Front half of a spraying drone's landing gear; a second one, turned about, stands at the rear. Datum: the ground under the hub's centre, z up, front at -y.

- Hub sockets at x ±125, y -110: 16.1 mm bore, from z 466 to a floor at 495; M4 screws along y at z 479.
- Tank supports on the same uprights, z 342 to 390, need a straight round 16 mm; 4 mm pins at z 354, level and square to the line to the centre.
- Braces: M3 along y at z 300 and along x at z 318, in 4.5 mm crush sleeves.
- Pump tray: underside at z 96, M3 screws at x ±38, y -164, also in crush sleeves.
- Ground contact at least 180 mm to each side and 170 mm forward.
- Lands at 26 kg all-up, 0.5 m/s down, 1 m/s drift, on soil.
- Rain gets in from above.
- 400 a year.

Two uprights, two feet and a support for the tray can all be one bent tube. That saves every weld and joint between them.

The neighbours fix 16 mm outside; I choose a 1.5 mm wall in 6061. It is bent soft and used at T6. Every bend has a 48 mm radius, three times the diameter, so one tool serves.

Below z 277 each leg leans forward 16° and splays 29°. It turns through a rounded foot, which can slide over soil, and rises to a level middle at z 88. The feet touch at x ±199, y -187.

Standing, a foot carries 26 × 9.81 / 4 = 64 N, 107 mm out from the upright: 6.8 N m. At a brace hole the section modulus is about 138 mm³, so 50 MPa. Drift adds to it: soil that drags at half that load pulls 32 N at the foot, 300 mm below the lower hole. That is up to 9.6 N m more, 16.4 N m and 119 MPa in all. T6 tube yields at about 240 MPa, so only a factor of two is left for the shock of landing, which needs a test.

A 3 mm weep hole low in each foot lets rain out. It points 45° inward, with its lower edge 1.4 mm above firm ground. Soft soil can plug it, so it must be checked and cleared when the machine is washed.

The model, in CadQuery:

```python
"""Leg frame."""

import math
import cadquery as cq

ARM_Z = 521  # arm axes over the ground
M4_CLEAR = 4.5
HUB_GAP = 40
LOWER_PLATE_T = 3  # it takes the legs' moments when the machine lands with drift
HUB_FLOOR = ARM_Z - HUB_GAP / 2
HUB_UNDER = HUB_FLOOR - LOWER_PLATE_T
LEG_D, LEG_WALL, LEG_BEND = 16, 1.5, 48
LEG_X, LEG_Y, KNEE_Z, CROWN_Z = 125, 110, 277, 88
LEG_LEAN, LEG_SPLAY, LEG_RISE = 16, 29, 46
LEG_FLOOR = 3
LEG_BOLT_DROP, CRUSH_SLEEVE = 19, (4.5, LEG_D, 0.5)  # down to the M4 screw in the hub socket; the M3 screws across a leg clamp an ISO 13337 spring pin that grips in it
CROSS_BRACE_Z, SIDE_BRACE_Z = 300, 318
CROWN_Y = LEG_Y + (KNEE_Z - CROWN_Z) * math.tan(math.radians(LEG_LEAN))
LOOP_DROP = (KNEE_Z - LEG_D / 2) / math.cos(math.radians(LEG_LEAN)) - LEG_BEND  # down the leaning plane to the centre of a foot's bend
LOOP_X = LEG_X + LOOP_DROP * math.tan(math.radians(LEG_SPLAY)) - LEG_BEND / math.cos(math.radians(LEG_SPLAY))
LOOP_Y = LEG_Y + (KNEE_Z - LEG_D / 2) * math.tan(math.radians(LEG_LEAN))  # of a foot's lowest point
WEEP_D, WEEP_ANGLE = 3, 45  # lets rain and wash water out of each foot; it points inward, just clear of firm ground
TRAY_BOLT_X = 38
LEG_R = math.hypot(LEG_X, LEG_Y)
SADDLE_Z, SADDLE_PIN = 354, (4, 24, 0.5)  # an ISO 13337 spring pin through saddle and leg


def polar(radius, angle):
    return radius * math.cos(math.radians(angle)), radius * math.sin(math.radians(angle))


def leg_corners():
    """The corners of the front frame's centre line, from its left top end to its right one."""
    lean, splay, rise = (math.radians(a) for a in (LEG_LEAN, LEG_SPLAY, LEG_RISE))
    crown = (KNEE_Z - CROWN_Z) / math.cos(lean)
    crown_x = LOOP_X - LEG_BEND / math.sin(rise) - (LOOP_DROP - crown) / math.tan(rise)
    tip = (LEG_X - crown_x + crown / math.tan(rise)) / (1 / math.tan(rise) - math.tan(splay))
    right = [(LEG_X, -LEG_Y, HUB_UNDER - LEG_FLOOR)] + [(x, -LEG_Y - s * math.sin(lean), KNEE_Z - s * math.cos(lean)) for x, s in ((LEG_X, 0), (LEG_X + tip * math.tan(splay), tip), (crown_x, crown))]
    return [(-x, y, z) for x, y, z in right] + right[::-1]


def bent_tube(points, d, wall, radius):
    points = [cq.Vector(*p) for p in points]
    path = cq.Wire.makePolygon(points).fillet(radius)
    return (
        cq.Workplane(cq.Plane(points[0], normal=points[1] - points[0]))
        .circle(d / 2)
        .circle(d / 2 - wall)
        .sweep(path)
    )


LEG_HOLES = [  # centre, direction, diameter
    ((side * x, y, z), way, d)
    for side in (-1, 1)
    for x, y, z, way, d in (
        (LEG_X, -LEG_Y, HUB_UNDER - LEG_BOLT_DROP, (0, 1, 0), M4_CLEAR),
        (LEG_X, -LEG_Y, SADDLE_Z, (-side * LEG_Y / LEG_R, -LEG_X / LEG_R, 0), SADDLE_PIN[0]),
        (LEG_X, -LEG_Y, CROSS_BRACE_Z, (0, 1, 0), CRUSH_SLEEVE[0]),
        (LEG_X, -LEG_Y, SIDE_BRACE_Z, (-side, 0, 0), CRUSH_SLEEVE[0]),
        (TRAY_BOLT_X, -CROWN_Y, CROWN_Z, (0, 0, -1), CRUSH_SLEEVE[0]),
    )
]
WEEP_HOLES = [((side * LOOP_X, -LOOP_Y, LEG_D / 2), (0, *polar(1, WEEP_ANGLE - 90))) for side in (-1, 1)]  # centre, way out

frame = bent_tube(leg_corners(), LEG_D, LEG_WALL, LEG_BEND)
for at, way, d in LEG_HOLES:
    frame = frame.cut(cq.Workplane(cq.Plane(at, normal=way)).circle(d / 2).extrude(LEG_D / 2 + 1, both=True))
for at, way in WEEP_HOLES:
    frame = frame.cut(cq.Workplane(cq.Plane(at, normal=way)).circle(WEEP_D / 2).extrude(LEG_D))

result = frame
```
